In a rack for two RF generators on an etch module, this shelf bears the upper one, 16 kg, and holds the neighbouring ears of both. Measured right from the outside of the rack's left wall, back from the generators' fronts and up from the floor, the rack's walls face each other at 1.9 and 144 and run 576 and 436 back; the lower generator's top is at 422 and the upper one's underside at 476, both are 470 deep, and their M4 ear screws come in from the front at 27 and 115, at heights 436 and 462. An earthquake of 0.94 g adds 16 x 9.81 x 0.94 = 148 N sideways, the generators slide in from the front, and clean rooms take 360 shelves a year.

There are 54 mm between the two generators, and both rows of ear screws lie in that gap. A pan turned upside down suits it. Its flat top at 476 lets the upper generator slide in. Its front flange is 51 deep, ends 3 above the lower generator and takes all four M4 threads.

The flanges along both sides are as deep. They stiffen the long edges and lie against the rack's walls, where they are welded. The back edge has no flange.

The shelf is laser cut and folded from 1.9 mm DC01. Between the walls, 142 apart, the generator's 157 N bend the sheet with (157 x 142 / 8) / (470 x 1.9² / 6) = 10 N/mm², so it needs no ribs.

The part in OpenSCAD (millimetres):

```openscad
/* Rack shelf. The origin is on the floor, 319 to the left of the outside of the rack's left wall and 636 behind the rack's front; x points right, y back and z up. */

$fn = 96;

SHEET = 1.9;  // covers and cabinets
BEND = 1;  // inside radius in mild steel
ALLOY_BEND = 2;  // inside radius in aluminium or stainless
FOLD = SHEET + ALLOY_BEND;
FRAME_RIGHT = 319;
RACK_X = [FRAME_RIGHT, 463];
RACK_Y = [-636, -60];
RACK_Z = [204, 722];
SHELF_Z = 476;
FLANGE_H = 51;
GENERATOR_H = 216;

shelf_x = [RACK_X[0] + SHEET, RACK_X[1]];
width = shelf_x[1] - shelf_x[0];
depth = RACK_Y[1] - RACK_Y[0];

// Points on an arc around the centre of a bend
function arc(r, from, to) =
    [for (k = [0 : $fn / 4])
        let (a = from + (to - from) * k / ($fn / 4))
        [BEND + SHEET + r * cos(a), -BEND - SHEET + r * sin(a)]];

// Section of a sheet with a flange down at its left end; the outer corner is at the origin
module bent(length) {
    polygon(concat(
        [[0, -FLANGE_H]],
        arc(BEND + SHEET, 180, 90),
        [[length, 0], [length, -SHEET]],
        arc(BEND, 90, 180),
        [[SHEET, -FLANGE_H]]
    ));
}

// A sheet on top, with a flange along each side but the back
module pan() {
    // left and right flanges
    translate([0, RACK_Y[1], SHELF_Z])
        rotate([90, 0, 0])
            linear_extrude(depth - FOLD) {
                translate([shelf_x[0], 0]) bent(width - FOLD);
                translate([shelf_x[1], 0]) mirror([1, 0]) bent(width - FOLD);
            }

    // front flange
    translate([shelf_x[0] + FOLD, RACK_Y[0], SHELF_Z])
        rotate([90, 0, 90])
            linear_extrude(width - 2 * FOLD)
                bent(depth);
}

// Holes for the ears of the generators above and below the shelf
module generator_ears() {
    for (x = [390 - 44, 390 + 44],
         z = [SHELF_Z - 14, RACK_Z[0] + SHEET + GENERATOR_H + 14])
        translate([x, RACK_Y[0] - 3, z])
            rotate([-90, 0, 0])
                cylinder(d = 4, h = 6);
}

difference() {
    pan();
    generator_ears();
}
```
